This closes the mouth of a spring can that balances a robot's arm. Three nested springs push against it from inside with 13.5 to 23.8 kN, all day, while a 50 mm rod slides through its middle.

Datum is the can's mouth face, forward positive. The can has an eight-sided flange 312 mm across, a counterbore of 278 mm, 8 deep, and M12 threads at (±138, ±80) and (±80, ±138) mm. The springs' ends stand at +13 mm. Their outside diameters are 260, 207 and 164 mm, and the smallest is 136 inside. The rod's guide is a bronze bush, pressed in from the front: 70 mm in diameter, with a flange of 92 mm that seats at +29. It wants grease at +21. The rod's eye comes back to +41, so nothing may stand further out.

Air must get in and out as the rod moves. Dusty hall. 4,000 a year.

A dished plate with a hub suits casting, and ductile iron stands the constant cycling. It is sand-cast, then milled from both sides.

The plate is 33 mm thick. A recess takes the springs to +13, which leaves 20 mm in front of them. The 23.8 kN acts on levers averaging 57 mm to the screws, spread round some 750 mm: 1,800 N mm per mm, or about 27 MPa. A spigot of 277.7 mm centres the plate in the can. Inside the smallest spring a hub stands back to the mouth face, so the bush gets 29 mm of bore.

Eight M12 heads sink 13 mm and lie just below the face. The bush's flange sits in a 96 mm counterbore. A drilling from a nipple thread on the rim leads grease to the bush at +21. Four 6.8 mm vents at a radius of 84 mm open in the gap between the middle and inner springs. The rim tapers by 1.5 degrees, so that it draws from the sand.

The rod's full stroke of 208 mm draws 0.4 litres of dusty air in through the vents, and nothing wipes the rod where it enters the bush from inside. So each vent has a 12 mm seat in its mouth, 4 deep, for a sintered-bronze filter of 12 x 3 mm, pressed in after painting. That leaves 16 mm of wall behind the filter; even if it were so thin all round, the 27 MPa would rise only to 42. Dust mustn't go round the filters either: the can's designer is asked for a bead of sealant under the can's rear cover.

Undoing the eight screws lets loose 13.5 kN or more, and a bare plate warns nobody. A yellow warning sign, 100 x 30 mm, goes on the painted front face between the vents and the screws, with an adhesive thick enough for the cast surface. It reads: "Springs under load. Undo these screws only in a press."

The part in build123d (millimetres):

```python
"""Front plate. x runs forward along the rod from the can's pivot; the can's mouth face, the brief's datum, is at x = 322."""

import math
from functools import cache
from itertools import count
from typing import NamedTuple
from build123d import *

J2_OUT, J2_UP = 312, 670
X, Y, Z = Vector(1, 0, 0), Vector(0, 1, 0), Vector(0, 0, 1)
STOCK = 3  # on the machined faces of castings
SINK = 0.5
PITCH = {3: 0.5, 4: 0.7, 5: 0.8, 6: 1, 8: 1.25, 10: 1.5, 12: 1.75, 16: 2, 20: 2.5, 24: 3}
TAP_DRILL = {3: 2.5, 4: 3.3, 5: 4.2, 6: 5, 8: 6.8, 10: 8.5, 12: 10.2, 16: 14, 20: 17.5, 24: 21}
CLEARANCE = {3: 3.4, 4: 4.5, 5: 5.5, 6: 6.6, 8: 9, 10: 11, 12: 13.5, 16: 17.5, 20: 24}
HEAD = {3: 5.5, 4: 7, 5: 8.5, 6: 10, 8: 13, 10: 16, 12: 18, 16: 24, 20: 30}  # ISO 4762
J1_MOTOR_ANGLE = -98
CHEEK_R = 178
CAN_BORE = 272
CAN_MOUTH = 322
CAN_FRONT = 355
EYE_R = 50
SPRINGS = {"Outer spring": (23, 260, 8.25, 755), "Middle spring": (18, 207, 10, 750), "Inner spring": (14, 164, 12.25, 740)}
SPRING_D = SPRINGS["Outer spring"][1]
TUBE_D = 146
FLARE_D = 222
J1_MODULE, J1_TEETH = 3, (35, 96)


def polar(r, angle, centre=(0, 0)):
    return centre[0] + r * math.cos(math.radians(angle)), centre[1] + r * math.sin(math.radians(angle))


def circle_of(r, count, first=0):
    return [polar(r, first + 360 * i / count) for i in range(count)]


def four(u, v):
    return [(u, v), (-u, v), (-u, -v), (u, -v)]


def octagon(half, cut, r=0):
    a, b = half, half - cut
    return [(u, v, r) for u, v in ((a, -b), (a, b), (b, a), (-b, a), (-a, b), (-a, -b), (-b, -a), (b, -a))]


def facing(at, way, toward):
    """A frame at a point, with its z along way and its x along toward."""
    return Plane(origin=at, x_dir=toward, z_dir=way).location


def point(frame, *at):
    return (frame * Pos(*at)).position


def heading(frame, way):
    return point(frame, *way) - frame.position


def across(axis, at):
    """The sketch plane square to an axis; its coordinates are (y, z), (x, z) or (x, y)."""
    return {"x": Plane.YZ.offset(at), "y": Plane.XZ.offset(-at), "z": Plane.XY.offset(at)}[axis]


def outline(plane, corners):
    """A sketch through corners (u, v) or (u, v, radius)."""
    spans = []
    for i, corner in enumerate(corners):
        here, r = Vector(*corner[:2]), corner[2] if len(corner) > 2 else 0
        back, on = ((Vector(*corners[k % len(corners)][:2]) - here).normalized() for k in (i - 1, i + 1))
        half = math.radians(back.get_angle(on)) / 2
        spans.append((here + back * (r / math.tan(half)), here + (back + on).normalized() * (r / math.sin(half) - r), here + on * (r / math.tan(half))) if r else (here,))
    with BuildSketch(plane) as sketch:
        with BuildLine():
            for span, following in zip(spans, spans[1:] + spans[:1]):
                if len(span) == 3:
                    ThreePointArc(*span)
                Line(span[-1], following[0])
        make_face()
    return sketch.sketch


def merge(solid, mode=Mode.ADD, blend=0):
    """Adds a body to the part in hand or cuts it away; blend is the fillet where the two meet."""
    add(solid, mode=mode)
    if blend:
        fillet(edges(Select.NEW), blend)


def turn(axis, profile, centre=(0, 0), mode=Mode.ADD, blend=0):
    """A profile of (radius, height) corners revolved about an axis through centre."""
    way, side = {"x": (X, -Z), "y": (Y, -Z), "z": (Z, -X)}[axis]
    origin = across(axis, 0).from_local_coords(centre)
    with BuildPart() as feature:
        revolve(outline(Plane(origin=origin, x_dir=side, z_dir=side.cross(way)), profile), Axis(origin, way))
    merge(feature.part, mode, blend)


def boss(axis, low, high, d, centre=(0, 0), edge=0, mode=Mode.ADD, blend=0):
    turn(axis, [(0, low), (d / 2, low, edge), (d / 2, high, edge), (0, high)], centre, mode, blend)


class Seat(NamedTuple):
    """A round machined face, with the bore or the air above it; inner leaves a spigot standing."""
    at: tuple
    up: Vector
    d: float
    height: float = STOCK + 1
    inner: float = 0
    lead: float = 0  # chamfer at the mouth of a bore

    def solid(self):
        r, h, c = self.d / 2, self.height, self.lead
        rim = [(r, h - c), (r + c, h)] if c else [(r, h)]
        with BuildPart() as tool:
            turn("z", [(self.inner / 2, 0), (r, 0), *rim, (self.inner / 2, h)])
        return tool.part.solid().moved(Plane(origin=self.at, z_dir=self.up).location)


class Drill(NamedTuple):
    """A drilled hole, tapped to thread deep or reamed if it says so; lead is the countersink at its mouth."""
    at: tuple
    way: Vector
    d: float
    depth: float
    tap: int = 0
    thread: float = 0
    reamed: bool = False
    lead: float = 0

    def solid(self):
        return drilled_room(self.d, self.depth, self.tap, self.thread, self.lead).moved(Plane(origin=self.at, z_dir=self.way).location)


@cache
def drilled_room(d, depth, tap, thread, lead):
    r = (tap or d) / 2
    mouth = [(r + lead, 0), (r, lead)] if lead else [(r, 0)]
    with BuildPart() as tool:
        turn("z", [(0, 0), *mouth, *[(r, thread), (d / 2, thread)] * bool(tap), (d / 2, depth), (0, depth + 0.3 * d)] if depth else [(0, 0), (r + lead, 0), (0, r + lead)])
    return tool.part.solid()


def tapped(at, way, size, thread, depth=0):
    return Drill(at, way, TAP_DRILL[size], depth or thread + 3 * PITCH[size], size, thread)


def countersunk(*holes):
    return [hole._replace(lead=SINK) for hole in holes]


def machine(cuts):
    """Takes the seats, then the holes, from the part in hand."""
    for _, alike in sorted({(isinstance(c, Drill), -c.d): [k for k in cuts if type(k) is type(c) and k.d == c.d] for c in cuts}.items()):
        add([cut.solid() for cut in alike], mode=Mode.SUBTRACT)


class Bolts(NamedTuple):
    """A group of screws. The joint's face is z = 0 of frame; the heads bear grip above it, sunk by sink, each on a washer (bore, diameter, thickness) if one is given."""
    frame: Location
    spots: list
    size: int
    length: int
    grip: float
    sink: float = 0
    standard: str = "ISO4762"
    washer: tuple = (0, 0, 0)

    def on(self, frame):
        return self._replace(frame=frame * self.frame)

    def heads(self):
        return [self.frame * Pos(x, y, self.grip) for x, y in self.spots]

    def seats(self):
        return [head * Pos(0, 0, -self.washer[2]) for head in self.heads()]

    def clear(self, depth=0):
        up, top = heading(self.frame, Z), self.grip + self.sink
        holes = [Drill(point(self.frame, x, y, top), -up, CLEARANCE[self.size], depth or top + 1) for x, y in self.spots]
        return holes + [Seat(seat.position, up, max(HEAD[self.size] + 2, self.washer[1] + 1), self.sink + self.washer[2]) for seat in self.seats() if self.sink]

    def tapped(self, depth=0):
        thread = math.ceil(self.length - self.grip + 2 * PITCH[self.size])
        return [tapped(point(self.frame, x, y, 0), -heading(self.frame, Z), self.size, thread, depth) for x, y in self.spots]


BASE_OUTLET, OUTLET_DEPTH = facing((0, -268, 118), -Y, X), 119
J2_CENTRE = (J2_OUT, J2_UP)
J1_MOTOR_AT = polar(J1_MODULE * sum(J1_TEETH) / 2, J1_MOTOR_ANGLE)
FLARE = ((TUBE_D / 2, 922), (FLARE_D / 2, 978))  # radius and x where its cone begins and ends
CAN_FLANGE = octagon(156, 68, 26)
CAN_BOLTS = Bolts(facing((CAN_MOUTH, 0, 0), X, Y), four(138, 80) + four(80, 138), 12, 45, 20, 13)
GUIDE_D = 70
GUIDE_NIPPLE_X = 343
SPRING_SEAT = CAN_MOUTH + 13
GUIDE_NIPPLE, GUIDE_PORT = facing((GUIDE_NIPPLE_X, CAN_FLANGE[0][0] - 0.4, 0), Y, Z), 66  # a finer drilling goes on from the port to the guide


def front_plate_room():
    with BuildPart() as room:
        turn("x", [(0, 300), (SPRING_D / 2 + 2, 300), (SPRING_D / 2 + 4, CAN_MOUTH - 6), (SPRING_D / 2 + 3, SPRING_SEAT, 2), (53, SPRING_SEAT, 3),
                   (52, CAN_MOUTH), (GUIDE_D / 2 - STOCK, CAN_MOUTH), (GUIDE_D / 2 - STOCK - 1.5, 370), (0, 370)])
    return room.part


@cache
def front_plate_casting():
    with BuildPart() as plate:
        extrude(outline(across("x", CAN_MOUTH - STOCK), CAN_FLANGE), CAN_FRONT - CAN_MOUTH + STOCK, taper=1.5)
        fillet(plate.faces().sort_by(Axis.X)[-1].edges(), 7)
        boss("x", CAN_MOUTH - 6, CAN_MOUTH, CAN_BORE + 6 + 2 * STOCK)
        add(front_plate_room(), mode=Mode.SUBTRACT)
    return plate.part


def front_plate_cuts():
    screw_holes, count = CAN_BOLTS.clear(), len(CAN_BOLTS.spots)
    return [Seat((CAN_MOUTH, 0, 0), -X, 390, 7, inner=CAN_BORE + 5.7), Seat((CAN_FRONT - 4, 0, 0), X, 96, 5), Seat((CAN_MOUTH - 1, 0, 0), X, GUIDE_D, CAN_FRONT - 3 - CAN_MOUTH, lead=0.5),
            *screw_holes[:count], *(Drill((CAN_FRONT, y, z), -X, 6.8, 30) for y, z in PLATE_VENTS),
            *countersunk(*screw_holes[count:], *(Seat((CAN_FRONT - FILTER_SEAT[1], y, z), X, *FILTER_SEAT) for y, z in PLATE_VENTS)),
            *grease_ports("can"), Drill(GUIDE_NIPPLE.position - Y * GUIDE_PORT, -Y, 6, GUIDE_NIPPLE.position.Y - GUIDE_PORT - GUIDE_D / 2 + 1)]


PLATE_VENTS = circle_of(84, 4, 45)  # they open between two springs
FILTER_SEAT = (12, 4)  # diameter and depth, in each vent's mouth; a sintered-bronze filter, 12 x 3, is pressed in after painting


def on_cheek(angle):
    (x, z), (u, v) = polar(CHEEK_R, angle, J2_CENTRE), polar(1, angle)
    return facing((x, -54, z), (u, 0, v), Y)


def on_flare(side):
    (r0, x0), (r1, x1) = FLARE
    return facing((x0 + 0.66 * (x1 - x0), 0, side * (r0 + 0.66 * (r1 - r0))), (r0 - r1, 0, side * (x1 - x0)), Y)


def on_eye(angle):
    u, v = polar(1, angle)
    return facing((EYE_R * u, 0, EYE_R * v), (u, 0, v), Y)


NIPPLES = {
    "turret": [(facing((J1_MOTOR_AT[0], J1_MOTOR_AT[1] - 88, 396), -Y, X), 40), (on_cheek(0), 66)],
    "elbow": [(facing((-41, 22, -106), -Z, X), 60), (facing((204, -171, 255), -Y, X), 60)],
    "forearm": [(on_flare(1), 40)],
    "hand": [(facing((122, -96, 14), -Y, X), 80)],
    "can": [(GUIDE_NIPPLE, GUIDE_PORT)],
}
OUTLETS = {
    "base": [(BASE_OUTLET, OUTLET_DEPTH)],
    "turret": [(on_cheek(-60), 66)],
    "elbow": [(facing((-41, 22, 90), Z, X), 44), (facing((200, -20, 372), Z, X), 32)],
    "forearm": [(on_flare(-1), 40)],
    "hand": [(facing((122, -96, -14), -Y, X), 80)],
    "rod": [(on_eye(105), 20)],  # greases the bearing in the rod's eye
}


def grease_ports(link):
    return [tapped(port.position, -heading(port, Z), 10, 12, depth) for port, depth in NIPPLES.get(link, []) + OUTLETS.get(link, [])]


def up(frame, z):
    return frame * Pos(0, 0, z)


with BuildPart() as plate:
    add(front_plate_casting())
    machine(front_plate_cuts())

result = plate.part
```
